Through the hollow mast of a rotor, a servo has to lift a three-armed spider that sets the blades' pitch. The link between them turns with the mast at 4,300 rpm and slides 9.3 mm each way. Heights are from the upper face of the servo's bearing, at mid travel. The bearing has a 4 mm bore and is 5 mm wide, with 10.9 mm free below its upper face. The mast's bore is 6 mm, with a plain bush of 5 mm bore from 162 to 167 mm. The spider's underside is at 184.6 mm; it is 14 mm thick, bored 5.02 mm for the first 8 mm and 4.1 mm above. The servo pushes or pulls with up to 400 N, and the blade links also bend the joint at the spider. Ten a year.

The bush fixes a 5 mm shank, which clears the mast's bore by 0.5 mm all round. Pushed with 400 N, it must not buckle between bearing and bush, 167 mm apart at mid travel and 176 mm at the lowest: π² x 193,000 x 30.7 / 176² gives about 1,900 N, 4.7 times the load. Stainless steel 303 turns well and needs no plating on the sliding surface.

Both ends step down to 4 mm with M4 threads. At the foot the shoulder rests on the bearing, and a nut clamps the inner ring against it. At the top the plain 5 mm shank enters the spider by the full 8 mm, and a lock nut pulls the spider down on the shoulder. The links' bending is then carried by the shank and not by the thread, where the notches would start a crack. The rod is 215 mm long and stops 1 mm above the floor under the bearing.

The model, in FreeCAD:

```python
"""Pitch rod, Z up. The upper face of the servo's bearing, the brief's zero, lies at z = -77.6."""

import FreeCAD as App
import Part
from FreeCAD import Vector

FINE_EDGE = 0.3

B624 = (4, 6.9, 7.3, 13, 5)
BLADE_Z = 67
ROD_BUSH = (5, 7, 5)  # wrapped bush: bore, outside, length
PITCH_LINK = 44
SPIDER_TIP = 8
SPIDER_H = 14
SPIDER_Z = BLADE_Z + PITCH_LINK - SPIDER_TIP / 2
ROD_END = 4
ROD_SEAT_L = 8
CUP_BEARING = -82.6
CUP_FLOOR = -88.5
CUP_GROOVE = (13.6, CUP_BEARING + B624[4], CUP_BEARING + B624[4] + 1.1)  # DIN 472 13 x 1
ROD_OUT = [
    (ROD_END, CUP_FLOOR + 1, CUP_GROOVE[1]),
    (ROD_BUSH[0], CUP_GROOVE[1], SPIDER_Z + ROD_SEAT_L),
    (ROD_END, SPIDER_Z + ROD_SEAT_L, SPIDER_Z + SPIDER_H + 6.5),
]

steps = [Part.makeCylinder(d / 2, z1 - z0, Vector(0, 0, z0)) for d, z0, z1 in ROD_OUT]
pitch_rod = steps[0].multiFuse(steps[1:]).removeSplitter()

# Chamfer the rims of both ends
bottom, top = ROD_OUT[0][1], ROD_OUT[-1][2]
rims = [e for e in pitch_rod.Edges if min(abs(e.CenterOfMass.z - bottom), abs(e.CenterOfMass.z - top)) < 1e-4]
pitch_rod = pitch_rod.makeChamfer(FINE_EDGE, rims)

result = pitch_rod
Part.show(result)
```
